Pushed forward 17.9 mm by a piston, this part spreads two rollers, 13 across and 5 wide, and so closes a gripper's jaws. Distances run forward from its rear face: at rest the roller centres lie 32.5 ahead and 6.74 either side of the axis, and at full stroke 14.9 ahead and 11.46 out. A plastic guide, from 17.9 to 25.4 ahead at rest, has a cross-shaped opening within 12.6, with arms 4.2 and 6.3 wide, the rollers running in line with the wider one; the piston pushes on the rear face and offers a 5.95 spigot 8 long. Thrust is 161 N, all of which may fall on one roller as 622 N; the set moves twice a second, and 3,000 are needed yearly.

The two roller positions fix flats of 15° a side. Rollers at 622 N need a hard track, while the socket and thin walls want a tough core, so 16MnCr5 is turned, milled, case hardened, and ground on flats and ribs.

Four milled rebates turn the 12 mm stem into a cross. The track is 6 wide, for the 5 mm rollers. The ribs are 4 thick and reach that thickness 25.1 ahead of the rear face, so they fill the guide almost to its front end even at rest. The taper ahead of that leads them into the guide at assembly.

The wedge moves with every stroke, so a 4.5 mm hole 18 deep lightens it and still leaves about 1.6 under the track. The 6 mm socket is 9 deep. Its wall is only 0.8 at the roots of the ribs, too thin for a press fit, so the piston's spigot is bonded and the rear face takes the thrust.

The model, in CadQuery:

```python
"""Wedge. Ribbed stem with two sloping flats, on which the rollers run; the origin lies in its rear face."""

import cadquery as cq
from math import cos, radians, sin, tan

OVERALL = 165
TIP_TO_PIVOT = 41.5
TAIL_PLAIN = 41
MOUNT_L = 8
JAW_TIP = -TIP_TO_PIVOT
TAIL_END = TAIL_PLAIN + MOUNT_L  # from the seam between body and tail
SEAM_X = JAW_TIP + OVERALL - TAIL_END
PIVOT_Y = 8
EDGE = 0.3  # broken edges and lead-ins
SPIGOT_L = 12.5
DRILL_POINT = 140
JAW_OPEN = 4  # degrees outward, at rest
ROLLER_X = 18
ROLLER_D = 13
PISTON_L = 11.5
PLUG_D = 6
WEDGE_ANGLE = 15  # a side: 4.2 N m on each jaw at 6 bar, 3.5 after spring and friction
STEM_D, WEDGE_L = 12, 31.5
TRACK_W, RIB_T, RIB_ROOT_R = 6, 4, 0.5  # the ribs fill the ring over the whole stroke, and keep the flats facing the rollers
SOCKET_DEPTH, SOCKET_DRILL_D, SOCKET_DRILL_DEPTH = 9, 5.8, 10.5
LIGHTENING_D, LIGHTENING_DEPTH = 4.5, 18  # leaves 1.6 under the rollers' track
OPEN, WEDGE = radians(JAW_OPEN), radians(WEDGE_ANGLE)
PISTON_X = SEAM_X - SPIGOT_L
WEDGE_X = PISTON_X - PISTON_L
ROLLER_AT = (ROLLER_X * cos(OPEN), PIVOT_Y - ROLLER_X * sin(OPEN))
WEDGE_APEX = ROLLER_AT[0] + ROLLER_D / 2 / sin(WEDGE) - ROLLER_AT[1] / tan(WEDGE) - WEDGE_X  # both rollers touch the flats


def point_length(d):
    """How far a drill's point runs ahead of its full diameter."""
    return d / 2 / tan(radians(DRILL_POINT / 2))


def drill_section(d, depth):
    """Half the section of a drilled hole that runs from the origin along -X."""
    return (
        cq.Workplane("XY")
        .polyline([(0, 0), (0, d / 2), (-depth, d / 2), (-depth - point_length(d), 0)])
        .close()
    )


wedge = cq.Workplane("YZ").circle(STEM_D / 2).extrude(-WEDGE_L).faces("<X").chamfer(2 * EDGE)
for d, depth in ((SOCKET_DRILL_D, SOCKET_DRILL_DEPTH), (LIGHTENING_D, LIGHTENING_DEPTH)):
    wedge = wedge.cut(drill_section(d, depth).revolve(360, (0, 0), (1, 0)))
wedge = wedge.faces(">X").workplane(origin=(0, 0, 0)).cskHole(PLUG_D, PLUG_D + 2 * EDGE, 90, SOCKET_DEPTH)

flats = (
    cq.Workplane("XY")
    .polyline([(WEDGE_APEX, 0), (0, WEDGE_APEX * tan(WEDGE)), (0, -WEDGE_APEX * tan(WEDGE))])
    .close()
    .extrude(STEM_D, both=True)
)
wedge = wedge.intersect(flats)

# Four rebates leave the track and the ribs
rebates = (
    cq.Workplane("YZ")
    .rarray(RIB_T + STEM_D, TRACK_W + STEM_D, 2, 2)
    .rect(STEM_D, STEM_D)
    .extrude(-WEDGE_L)
    .edges("|X")
    .fillet(RIB_ROOT_R)
)
wedge = wedge.cut(rebates)

result = wedge
```
